Each landing skid of our camera drone is a 10 mm carbon tube, 424 mm long, that passes through a shorter carbon sleeve. The sleeve is 180 mm long, 16 mm outside and 14 mm inside. Design the piece that centres the skid in each end of the sleeve and holds it there for good.

In a hard landing the ground pushes up with 82.5 N at each end of the skid, about 203 mm from the sleeve's middle. The skid should be supported as far out as is sensible, but leave the last 30 mm at each end free for a rubber foot. Aircraft land on tarmac and short grass. There are four per drone, 800 a year.

The gap between the tubes is only 2 mm a side, so this is a plain sleeve with a collar. It is turned from ABS rod in one set-up and bonded to both tubes.

The spigot is 13.9 mm across and 14 mm long, and the bore is 10.1 mm. That leaves 0.1 mm on diameter for adhesive at each joint and a 1.9 mm wall. The spigot's end has a 0.5 mm chamfer to start it in the sleeve.

The collar is 17 mm across, so it covers the sleeve's cut end. It is 10 mm long because it also supports the skid. The free length shrinks from 113 to 103 mm, and the bending moment at the support from 82.5 × 113 = 9.3 N m to 8.5 N m. Over the 24 mm bore, 82.5 N averages only 0.34 MPa, but the bush also keeps the skid from tilting, and that loads its ends far more. At worst it takes the whole moment, though the skid runs on to the other bush and carries part of it. About the middle of the bore that is 82.5 × 115 = 9.5 N m, and the pressure at the bore's ends is 6 × 9490 / (10 × 24²) + 0.34 = 10 MPa. About the middle of the 14 mm spigot it is 82.5 × 120 = 9.9 N m, and the pressure against the sleeve peaks at 6 × 9900 / (14 × 14²) + 0.42 = 22 MPa. ABS yields at about 40 MPa, so the bush holds, with a factor of about 1.8.

CAD program (CadQuery, mm):

```python
"""Skid bush."""

import cadquery as cq

BOND = 0.1  # play of a bonded seat
SKID_SLEEVE, SKID = (16, 14, 180), (10, 6, 424)  # outside, bore, length
BUSH_L, BUSH_COLLAR = 14, (17, 10)

BUSH_OUTSIDE = [(BUSH_COLLAR[0] / 2, -BUSH_COLLAR[1]), (BUSH_COLLAR[0] / 2, 0), ((SKID_SLEEVE[1] - BOND) / 2, 0),
                ((SKID_SLEEVE[1] - BOND) / 2, BUSH_L - 0.5), ((SKID_SLEEVE[1] - BOND) / 2 - 0.5, BUSH_L)]

bore = (SKID[0] + BOND) / 2

result = (
    cq.Workplane("XZ")
    .polyline([(bore, -BUSH_COLLAR[1]), *BUSH_OUTSIDE, (bore, BUSH_L)])
    .close()
    .revolve(360, (0, 0, 0), (0, 1, 0))
)
```
